- What it does: the ground runner under one side of a 46 kg spray drone.
- Datum: the runner's middle; y along it.
- Legs: two fittings of 20.2 mm bore, 38 mm long, centred at y = ±74. Each has an M3 cross bolt through its middle, 21 degrees off the horizontal.
- Feet: rubber caps of 19.3 mm bore pushed on the ends. Their closed ends seat at y = ±274, and the middle of their tread is at y = ±262.
- Load: 677 N down through each leg when this side alone takes a 3 g landing. It must not stay bent.
- Every gram costs spray load.
- Environment: mud, stones and fertiliser.
- Quantity: 6,000 a year.

Fittings and feet settle the 20 mm outside and the 548 mm length. What remains is the wall and the alloy.

The runner stands on its two feet and bends most between the legs, which press 262 - 74 = 188 mm from the tread: 677 N x 188 mm = 127 N m. A 1.6 mm wall gives a section modulus of 394 mm3 and a stress of 323 MPa. 6061-T6 would stay bent, with a yield of 276. 7075-T6 has 503, a factor of 1.56, and the piece weighs about 140 g.

The two 3.2 mm holes lie 21 degrees off the horizontal, near mid-height, where the nominal bending stress is about a third of that at the top. Seamless drawn tube is sawn to length and drilled in a jig. It is anodised afterwards, so that the holes are protected too. It is neither bent nor welded, which keeps the alloy's full strength.

The part in CadQuery (millimetres):

```python
"""Skid. z runs along it from one end: the runner's middle, y = 0 in the brief, is at z = 274."""

import cadquery as cq

LEG_D = 20
LEG_Y = 74
LEG_WALL = 1.6  # legs and skids are cut from one seamless drawn tube
SKID_L = 558
FOOT_END = 5
SKID_TUBE_L = SKID_L - 2 * FOOT_END
SKID_HOLES = [(SKID_TUBE_L / 2 + y, 3.2) for y in (-LEG_Y, LEG_Y)]
length = SKID_TUBE_L
holes = SKID_HOLES

tube = (
    cq.Workplane("XY")
    .circle(LEG_D / 2)
    .circle(LEG_D / 2 - LEG_WALL)
    .extrude(length)
)
for z, d in holes:
    tube = tube.cut(
        cq.Workplane("YZ", origin=(0, 0, z)).circle(d / 2).extrude(LEG_D, both=True)
    )

result = tube
```
